The last gear of a toy's gear motor also has to carry the wheel. Heights run along its axis from the case's joint plane. A nylon pinion with 9 teeth of module 0.5, shifted outward by 0.3 module, drives it 4:1 from 11.15 mm away, over heights 4.8 to 7.9. Below, a 4 mm nose ends at 5.65. The case wall, from 8.2 to 9.5, has a 7.2 mm hole as bearing. A 2 mm steel pin, 18 mm long with ±0.5 tolerance, starts at -7.9 and is the shaft's other end, turning with it. The wheel takes a shaft 5.4 mm across with flats 3.7 mm apart, up to 18.1, and a 2.2 mm tapping screw that enters 5 mm. Stall torque is 0.04 N m; speed is 100 rpm. We make 100,000 a year.

Gear and shaft in one piece need no joint to carry the 0.04 N m. Acetal runs well against the nylon pinion and in the plastic wall, and it is moulded.

At 4:1 the gear has 36 teeth, shifted inward by 0.3 module to match the pinion, and is 18.7 mm over the tips. It is 2 mm thick, from 5.8 to 7.8, inside the pinion's length. The tooth force at stall is 40 / 9 = 4.4 N.

A 9 mm collar ends at 8.05, 0.15 mm from the wall. The 7 mm journal has 0.2 mm of play in its hole and runs on to 9.9. From there the flatted shaft reaches 18.1.

The pin's bore is 1.95 mm, so the pin is pressed in for about 4 mm. It ends blind at 10.65, which leaves room for a pin that is 0.5 mm too long. From the outer end, a 1.75 mm pilot 6.3 mm deep takes the screw.

The model, in CadQuery:

```python
"""Output gear. With the axle pin in its hub it is one shaft, which runs in both halves."""

from math import acos, cos, degrees, pi, radians, sin, tan
import cadquery as cq

HALF_DEPTH, BOX_WALL = 9.5, 1.3
ROOM_DEPTH = HALF_DEPTH - BOX_WALL
MODULE, PRESSURE_ANGLE, BACKLASH = 0.5, 20, 0.1
OUTPUT_TEETH = 36
SHIFT = 0.3
PIN_L = 18
AXLE_SEAT_D = 1.95
PIN_OVER = 0.55  # the blind hole's room for a long pin: ISO 2338 lets this length vary by 0.5 either way
END_PLAY = 0.15
OUTPUT_Z, OUTPUT_T = 5.8, 2
THRUST_Z = ROOM_DEPTH - END_PLAY  # where the collar faces the outer wall
AXLE_PIN_Z = 2 * END_PLAY - ROOM_DEPTH  # the wheel is borne here and in the outer wall, 17 apart
AXLE_SEAT_END = AXLE_PIN_Z + PIN_L + PIN_OVER  # the output gear is pressed on until it meets the 4 mm nose below, which sets the end play
JOURNAL_D, JOURNAL_END, COLLAR_D = 7, 9.9, 9
SHAFT_D, SHAFT_FLATS, SHAFT_END = 5.4, 3.7, 18.1  # the TT gear motor's output shaft
HUB_PILOT_D, HUB_PILOT_DEPTH = 1.75, 6.3


def polar(r, angle):
    return r * cos(radians(angle)), r * sin(radians(angle))


def spur(teeth, shift=0.0, addendum=MODULE):
    """An involute gear's outline, with a tooth on +x."""
    pitch, angle = MODULE * teeth / 2, radians(PRESSURE_ANGLE)
    base, root, tip = pitch * cos(angle), pitch - MODULE * (1.25 - shift), pitch + addendum
    thickness = MODULE * (pi / 2 + 2 * shift * tan(angle)) - BACKLASH / 2

    def half_width(r):
        roll = acos(min(base / r, 1))
        return degrees(thickness / (2 * pitch) + tan(angle) - angle - tan(roll) + roll)

    middle = (base + tip) / 2
    foot_w, middle_w, tip_w = half_width(base), half_width(middle), half_width(tip)
    step = 360 / teeth
    outline = cq.Workplane("XY").moveTo(*polar(root, -foot_w))
    for i in range(teeth):
        a = i * step
        outline = (
            outline.lineTo(*polar(base, a - foot_w))
            .threePointArc(polar(middle, a - middle_w), polar(tip, a - tip_w))
            .lineTo(*polar(tip, a + tip_w))
            .threePointArc(polar(middle, a + middle_w), polar(base, a + foot_w))
            .lineTo(*polar(root, a + foot_w))
            .threePointArc(polar(root, a + step / 2), polar(root, a + step - foot_w))
        )
    return outline.close()


def cylinder(diameter, bottom, top):
    return cq.Workplane("XY", origin=(0, 0, bottom)).circle(diameter / 2).extrude(top - bottom)


top = OUTPUT_Z + OUTPUT_T
gear = (
    spur(OUTPUT_TEETH, -SHIFT, MODULE * (1 - SHIFT))
    .extrude(OUTPUT_T)
    .translate((0, 0, OUTPUT_Z))
)
groove = cq.Workplane("XY", origin=(0, 0, top)).circle(6.8).circle(COLLAR_D / 2).extrude(-0.5)

# A circle with two flats at y = +-flat: the output shaft.
flats = (
    cq.Workplane("XY", origin=(0, 0, JOURNAL_END))
    .rect(1.5 * SHAFT_D, SHAFT_FLATS)
    .extrude(SHAFT_END - JOURNAL_END)
)
shaft = cylinder(SHAFT_D, JOURNAL_END, SHAFT_END).intersect(flats).faces(">Z").edges().chamfer(0.3)

gear = (
    gear.cut(groove)
    .union(cylinder(COLLAR_D, top, THRUST_Z))
    .union(cylinder(JOURNAL_D, top, JOURNAL_END))
    .union(shaft)
)
gear = (
    gear.faces(">Z")
    .workplane(origin=(0, 0, SHAFT_END))
    .hole(HUB_PILOT_D, HUB_PILOT_DEPTH)
)
gear = (
    gear.faces("<Z")
    .workplane(origin=(0, 0, OUTPUT_Z))
    .cskHole(AXLE_SEAT_D, AXLE_SEAT_D + 0.6, 90, AXLE_SEAT_END - OUTPUT_Z)
)

result = gear
```
